- One of these stands at each end of a fuse cutout's porcelain insulator. The upper carries contacts and guide hooks, the lower the hinge.
- Datum: the insulator's axis at the socket's centre. Heights run toward the fuse, "down" toward the hinge end.
- Socket, filled with cement: 21 mm along the insulator, 28 mm across, floor 26 mm below the axis. The fill ends at height 36.5 mm (upper) or 42.5 mm (lower).
- Sockets stray up to 3.6 mm along the insulator; a jig holds the inserts true.
- Seats: the upper contacts on a face 6 mm up from the datum, the hooks or hinge on a face 3 mm down.
- One M10 bolt at height 87 mm. Neighbours carry two 5 mm pegs, at 78.5 and 95.5 mm, 8 mm to opposite sides.
- A rivet head starts at height 105.6 mm.
- Load: the falling holder's knock, estimated at 90 to 145 N m.
- Outdoors, untended. 40,000 a year.

The knock bends this part, and 40,000 a year pay for dies, so it is drop forged in S355, then drilled and galvanised. One shape serves both ends because both use the same bolt and peg pattern.

The shank is 12 mm thick. In the 21 mm socket that leaves 4.5 mm on each side, enough for the 3.6 mm stray. It is 20 mm wide and narrows to about 15 mm just below the axis, so the cement locks round it by shape.

Above the insulator it widens to a 34 mm paddle, flattened to 9 mm between the two seats. The paddle ends at 105 mm, just short of the rivet head.

The parting plane runs through the middle of the shank's thickness, and the sides have 7° draft, so the forging leaves its dies. The flattening alone would leave the rim of the seat for hooks or hinge sharp, where steel fills a die badly and the die tends to crack. So that rim has a 2 mm radius, like the opposite face's. A 6 mm radius eases the slope where it leaves the shank, so the rim's radius runs on along the slope and round the shank. The bolt hole is 11 mm and the peg holes 5.5 mm, which allows for the zinc. Drop tests must still prove the lower insert.

The part in build123d (millimetres):

```python
"""End insert."""

from build123d import *

DRAFT = 7
INSERT_START = -22
INSERT_WAIST = -4
INSERT_T, INSERT_W, PADDLE_T, PADDLE_W, PADDLE_Z, INSERT_END = 12, 20, 9, 34, 73, 105
PADDLE_X = PADDLE_T - INSERT_T / 2
BOLT_Z, BOLT_HOLE = 87, 11
PEGS = [(-8.5, -8), (8.5, 8)]  # z and y from the bolt; they line up top contact, hooks and hinge on the paddles
PEG_HOLE = 5.5


def rounded(corners):
    """A face from (x, y, radius) corners."""
    with BuildSketch() as face:
        Polygon(*[c[:2] for c in corners], align=None)
        for x, y, radius in corners:
            if radius:
                fillet(face.vertices().sort_by_distance((x, y))[0], radius)
    return face.sketch


def across(x, z, y=0):
    """A place whose z runs along the insulator, toward its top end."""
    return Location((x, y, z), (0, -90, 0))


def pegs(x, z=0):
    return Locations(*[across(x, z + dz, y) for dz, y in PEGS])


drilled = True

half = [(INSERT_W / 2, INSERT_START, 5), (INSERT_W / 2, INSERT_WAIST - 8, 6), (INSERT_W / 2 - 3, INSERT_WAIST, 6),
        (INSERT_W / 2, INSERT_WAIST + 8, 6), (INSERT_W / 2, PADDLE_Z - 14, 10), (PADDLE_W / 2, PADDLE_Z, 10),
        (PADDLE_W / 2, INSERT_END, 5)]
with BuildPart() as forging:
    with BuildSketch(Plane.YZ):
        add(rounded(half + [(-y, z, r) for y, z, r in reversed(half)]))
    extrude(amount=INSERT_T / 2, taper=DRAFT)
    mirror(about=Plane.YZ)
    with BuildSketch(Plane.XZ):  # the flattened paddle
        add(rounded([(PADDLE_X, PADDLE_Z - 2, 4), (INSERT_T, PADDLE_Z - 20, 0), (INSERT_T, INSERT_END + 1, 0),
                     (PADDLE_X, INSERT_END + 1, 0)]))
    extrude(amount=PADDLE_W, both=True, mode=Mode.SUBTRACT)
    # Ease the slope between shank and seat, so that one radius can run round both
    fillet(forging.faces().sort_by(Axis.X)[-1].edges().sort_by(Axis.Z)[-1], 6)
    back, seat, shank = forging.faces().filter_by(Axis.X).sort_by(Axis.X)
    rims = [*back.edges(), *seat.edges().sort_by(Axis.Z)[1:], *shank.edges().sort_by(Axis.Z)[:-1]]  # without the slope's ends
    fillet(rims, 2)
    if drilled:
        with Locations(across(0, BOLT_Z)):
            Hole(BOLT_HOLE / 2)
        with pegs(0, BOLT_Z):
            Hole(PEG_HOLE / 2)

result = forging.part
```
